Upper half of a small delivery drone's body. Datum: the middle of the belly's underside, y forward, z up.

- Lower half meets it at z 21.
- Four arms, 38 wide and with their tops at z 38 at the root, start at radius 163, 40.5° off the x axis. Tenons 29 wide, z 13 to 27, 22 long; screws from below 12 mm inside the root, ±9.5. Each rotor lifts 9 N at radius 243.
- Docking blade, 4 x 25, tip corners R11, rises to z 44. A 10 mm latch bolt crosses it along x at y 12.9, z 21. A 6.5 mm sensor faces it at y -6, z 32.
- Flight controller: 37 mm square, screws on a 30.5 mm square, centre x -31, top z 30.6.
- Solar roof: screws (±76, ±65), panel from z 49, lead at (60, 28).
- Vision leads: (-36, ±22.5).
- Stereo cameras: 58 x 13, one in each end, middle at z 19, faces at y ±77.
- Servo tops: z 14.1 at (54, 10) and (-54, -10); z 27.1 at (25, 8).

Light. 60 a year.

Mass decides here, so this is a thin skin with its fittings inside: 1.8 mm of sintered PA12, in one print. Only the last 22 mm before each arm are solid, round the tenon pocket; these four blocks weigh about 40 g.

The upper part of each arm's tenon pocket lies in this piece. A rotor's 9 N acts 80 mm outside the root, or 0.72 N m, which a 22 mm tenon turns into about 33 N at its inner end. At the root the lift itself comes on top, so the tenon presses up on this piece with about 42 N. The arm screws bite into holes above the pockets, so they clamp both halves and the arm together.

A block 17 mm wide stands over the blade, with a slot of 4.4 x 25.4 that follows the rounded tip. It carries the drone on the blade. It rises through the back to z 47, which leaves 3 mm over the tip and 2 under the solar panel. The upper half of the latch's bore and the sensor's hole are in the same block.

Four posts hang down for the flight controller. Three ribs end 0.1 mm above the servos and hold them in their cradles, so the servos need no screws.

The model, in build123d:

```python
"""Drone back."""

import math
from functools import cache
from build123d import *

SIDES = (-1, 1)


def polar(radius, angle):
    return radius * math.cos(math.radians(angle)), radius * math.sin(math.radians(angle))


def grid(a, b, at=(0, 0)):
    """The four corners of an a by b pattern."""
    return [(at[0] + sa * a / 2, at[1] + sb * b / 2) for sa in SIDES for sb in SIDES]


GRIP_X = 62.5
GRIP_Y = 5
BLADE_T = 4
BLADE_W = 25
BLADE_R = 11
ROTOR_X, ROTOR_Y = 185, 158
ARM_ANGLE, ARM_REACH = math.degrees(math.atan2(ROTOR_Y, ROTOR_X)), math.hypot(ROTOR_X, ROTOR_Y)
ROOT_R = 163
ROOT_W = 38
ROOT_RISE = 7
TIP_W = 23
WAIST_R = (110, 128)  # at the sides; at the ends
DRONE_H, DRONE_SEAM, DRONE_CHAMFER, BELLY_FLAT_R = 38, 21, 3, 94
DRONE_WALL = 1.8
TENON_L, TENON_W, TENON_Z, TENON_SCREWS = 22, 29, (13, 27), [(-12, -9.5), (-12, 9.5)]
SEAM_GROOVE = (0.8, 0.4)  # width and depth, along body and arms
RIM_SCREWS = grid(152, 130)
EYES, EYES_Y, EYES_Z = (58, 13, 2), 77, 19
SOCKET_Z = 44
SOCKET_PLAY = 0.2
LATCH_Y = BLADE_W / 2 + 0.4
LATCH_D = 10
LATCH_X = (-6.5, 9.5)
HOOK_Z = 8
FLIGHT_X, FLIGHT_Z = -31, 29
FLIGHT_SCREWS = grid(30.5, 30.5, (FLIGHT_X, 0))
BLADE_SENSOR, BLADE_SENSOR_AT = (6.5, 18), (-6, 32)  # 0.3 to 0.7 from the blade, of an assured 1.6
VISION_SLOT = (22, 7, 3)
VISION_SLOTS = [(-36, s * 22.5) for s in SIDES]


def block(x, y, z, mode=Mode.ADD):
    """A box between two values on each axis."""
    with Locations((min(x), min(y), min(z))):
        Box(abs(x[1] - x[0]), abs(y[1] - y[0]), abs(z[1] - z[0]), align=Align.MIN, mode=mode)


def pad(plane, size, height, at=((0, 0),), mode=Mode.ADD):
    """Extrudes circles (size is a diameter) or rounded rectangles (width, height, radius) from a plane."""
    with BuildSketch(plane, mode=Mode.PRIVATE) as outline:
        with Locations(*at):
            RectangleRounded(*size) if isinstance(size, tuple) else Circle(size / 2)
    extrude(outline.sketch, amount=height, dir=plane.z_dir, mode=mode)


def cut(plane, size, height, at=((0, 0),)):
    pad(plane, size, height, at, Mode.SUBTRACT)


def level(z):
    return Plane.XY.offset(z)


def outline(plane, corners):
    """A polygon on a plane; a third number in a corner is its radius."""
    with BuildSketch(plane, mode=Mode.PRIVATE) as shape:
        with BuildLine():
            Polyline(*[c[:2] for c in corners], close=True)
        make_face()
        for u, v, *radius in corners:
            if radius:
                fillet(shape.vertices().sort_by_distance((u, v, 0))[0], radius[0])
    return shape.sketch


def prism(plane, corners, height, mode=Mode.ADD):
    extrude(outline(plane, corners), amount=height, dir=plane.z_dir, mode=mode)


def grown(size, by):
    return size[0] + 2 * by, size[1] + 2 * by, size[2] + by


def across(x):
    """The plane at x whose sketch axes are y and z."""
    return Plane.YZ.offset(x)


ARM_ANGLES = (180 + ARM_ANGLE, -ARM_ANGLE, 180 - ARM_ANGLE, ARM_ANGLE)  # rear left, rear right, front left, front right
ARM_L = ARM_REACH - ROOT_R
ARM_ROOTS = [Plane((*polar(ROOT_R, a), 0), x_dir=(*polar(1, a), 0), z_dir=(0, 0, 1)) for a in ARM_ANGLES]
ARM_SCREWS = [tuple(root.from_local_coords(p))[:2] for root in ARM_ROOTS for p in TENON_SCREWS]
SERVO_X, LATCH_SERVO_X = GRIP_X - 2, LATCH_X[1] + 0.5  # the collars' faces
SOCKET = grown((BLADE_T, BLADE_W, 0), SOCKET_PLAY)


def upright(root, x):
    """The section plane of an arm, x beyond its root; sketch axes across and up."""
    return Plane(root.from_local_coords((x, 0, 0)), x_dir=root.y_dir, z_dir=root.x_dir)


@cache
def drone_skin(inset=0):
    """The body between the four arm roots: its flanks run on from the arms' and meet in two radii."""
    spread = (ROOT_W - TIP_W) / 2 / ARM_L
    edge = lambda side, x: ARM_ROOTS[3].from_local_coords((x, side * (ROOT_W / 2 - inset - spread * x), 0))
    (a, b), (c, d) = [(edge(side, 0), edge(side, -50)) for side in SIDES]
    waist_x, waist_y = a.X - a.Y * (b.X - a.X) / (b.Y - a.Y), c.Y - c.X * (d.Y - c.Y) / (d.X - c.X)
    half = [(waist_x, 0, WAIST_R[0] + inset), (a.X, a.Y), (c.X, c.Y), (0, waist_y, WAIST_R[1] + inset), (-c.X, c.Y), (-a.X, a.Y)]
    with BuildPart() as skin:
        prism(level(inset), half + [(-x, -y, *r) for x, y, *r in half], DRONE_H - 2 * inset)
        chamfer([e for e in skin.edges().group_by(Axis.Z)[-1] if e.center().length < ROOT_R], DRONE_CHAMFER - inset / 2)
        for root in ARM_ROOTS:
            slope = ROOT_RISE / (ROOT_R - BELLY_FLAT_R)
            prism(Plane(root.origin, x_dir=root.x_dir, z_dir=-root.y_dir).offset(-ROOT_R / 2), [(BELLY_FLAT_R - ROOT_R, inset), (10, inset), (10, inset + ROOT_RISE + 10 * slope)], ROOT_R, Mode.SUBTRACT)
    return skin.part


def seam_groove(floor):
    """All that lies at the seam's height outside a smaller skin."""
    with BuildPart(mode=Mode.PRIVATE) as band:
        pad(level(DRONE_SEAM - SEAM_GROOVE[0] / 2), 4 * ROOT_R, SEAM_GROOVE[0])
        add(floor, mode=Mode.SUBTRACT)
    return band.part


@cache
def drone_hull():
    with BuildPart() as hull:
        with BuildPart(mode=Mode.PRIVATE) as room:
            add(drone_skin(DRONE_WALL))
            for root in ARM_ROOTS:
                cut(upright(root, 1), (2 * ROOT_W, 4 * DRONE_H, 1), -TENON_L - 1)
        add(drone_skin())
        add(seam_groove(drone_skin(SEAM_GROOVE[1])), mode=Mode.SUBTRACT)
        add(room.part, mode=Mode.SUBTRACT)
        for root in ARM_ROOTS:
            cut(upright(root, 1), (TENON_W + 0.4, TENON_Z[1] - TENON_Z[0], 1), -TENON_L - 2, [(0, sum(TENON_Z) / 2)])
        for end in SIDES:
            cut(Plane.XZ.offset(end * (EYES_Y - 14)), grown(EYES, 0.15), end * 20, [(0, EYES_Z)])
    return hull.part


def socket_block(z):
    """Takes the blade, whose round tip it follows; the latch bolt turns in it, on the seam."""
    half, radius = SOCKET[1] / 2, BLADE_R + SOCKET_PLAY
    block((LATCH_X[0] - 2, LATCH_X[1] - 1), (-BLADE_W / 2 - 3, LATCH_Y + LATCH_D / 2 + 2), z)
    prism(across(-SOCKET[0] / 2), [(-half, 0), (half, 0), (half, SOCKET_Z, radius), (-half, SOCKET_Z, radius)], SOCKET[0], Mode.SUBTRACT)
    cut(across(LATCH_X[0] - 0.3), LATCH_D + 0.4, LATCH_X[1] - LATCH_X[0] + 0.8, [(LATCH_Y, DRONE_SEAM)])


@cache
def make_drone_back():
    ceiling, servo_top = DRONE_H - DRONE_WALL + 0.5, HOOK_Z + 6.2
    with BuildPart() as back:
        add(drone_hull())
        split(bisect_by=level(DRONE_SEAM), keep=Keep.TOP)
        cut(level(TENON_Z[1]), 2.3, 8.5, ARM_SCREWS)
        socket_block((DRONE_SEAM, SOCKET_Z + 3))
        cut(across(0), BLADE_SENSOR[0] + 0.2, LATCH_X[1], [BLADE_SENSOR_AT])
        pad(level(FLIGHT_Z + 1.6), 6, ceiling - FLIGHT_Z - 1.6, FLIGHT_SCREWS)
        cut(level(FLIGHT_Z), 1.7, 8, FLIGHT_SCREWS)
        cut(level(DRONE_H), 3.2, -DRONE_WALL, RIM_SCREWS)
        cut(level(DRONE_H), 9, -DRONE_WALL, [(60, 28)])  # the solar lead
        cut(level(DRONE_H), VISION_SLOT, -DRONE_WALL, VISION_SLOTS)
        block((LATCH_SERVO_X + 14, LATCH_SERVO_X + 16.5), (LATCH_Y - 15, LATCH_Y + 5), (DRONE_SEAM + 6.2, ceiling))  # ribs that hold the servos down
        for s in SIDES:
            block((s * (SERVO_X - 7.5), s * (SERVO_X - 5)), (s * (GRIP_Y - 5), s * (GRIP_Y + 15)), (servo_top, ceiling))
    return back.part


result = make_drone_back()
```
